Four posts hold the two end caps of an air cylinder exactly 145.35 mm apart and parallel, which makes 20,000 posts a year. A #4-40 screw enters each end by 6.4 mm on the post's axis and clamps the cap with about 1,400 N, while air at full pressure pulls on each post with 212 N. The post stands beside the cylinder's tube and the mounting screws, where a space 11 mm across is free round its axis; the surroundings are humid and indoors, and the whole cylinder has to stay light.

A plain round post does the job: 8 mm bright bar in 6061-T6, faced, drilled and tapped at both ends, then anodised against humid air. At 20,000 a year the outside should need no cutting, and bar of this size needs none.

The tapped section has about 44 mm² left, so 1,400 N of clamping gives 32 MPa. Each post weighs about 19 g; in steel it would be nearly three times that.

The thread is 8 mm deep, so the screw's 6.4 mm never reaches its end, and the 2.25 mm drilling goes to 10 mm to give the tap room. The outer edges have 0.3 mm chamfers, which keep burrs off the seating faces. Length is the dimension that counts: posts that differ by more than 0.05 mm would tilt the caps.

CAD program (FreeCAD, mm):

```python
"""Spacer."""

from math import radians, tan

import FreeCAD as App
import Part
from FreeCAD import Vector

STROKE = 146.05
EDGE = 0.3                                      # edge break
CAP_T = 12.7
FLOOR = 4
PISTON_T = 8
BODY_L = FLOOR + PISTON_T + STROKE + CAP_T
SPACER_D, SPACER_L = 8, BODY_L - 2 * CAP_T
SPACER_THREAD, SPACER_DRILL, SPACER_DEPTH = 8, 2.25, 10
SCREW_D = 2.845


def drill_point(d):
    return d / 2 / tan(radians(59))


def tapped_hole(d, thread, drill, depth):
    """A blind tapped hole from z = 0 upward, to be subtracted."""
    return Part.makeCylinder(d / 2, thread).multiFuse([
        Part.makeCylinder(drill / 2, depth - thread, Vector(0, 0, thread)),
        Part.makeCone(drill / 2, 0, drill_point(drill), Vector(0, 0, depth)),
    ])


hole = tapped_hole(SCREW_D, SPACER_THREAD, SPACER_DRILL, SPACER_DEPTH)

spacer = Part.makeCylinder(SPACER_D / 2, SPACER_L)
rims = [e for e in spacer.Edges if isinstance(e.Curve, Part.Circle)]
spacer = spacer.makeChamfer(EDGE, rims)
spacer = spacer.cut(hole)
spacer = spacer.cut(
    hole.rotated(Vector(0, 0, 0), Vector(1, 0, 0), 180).translated(Vector(0, 0, SPACER_L))
)

result = spacer.removeSplitter()
Part.show(result)
```
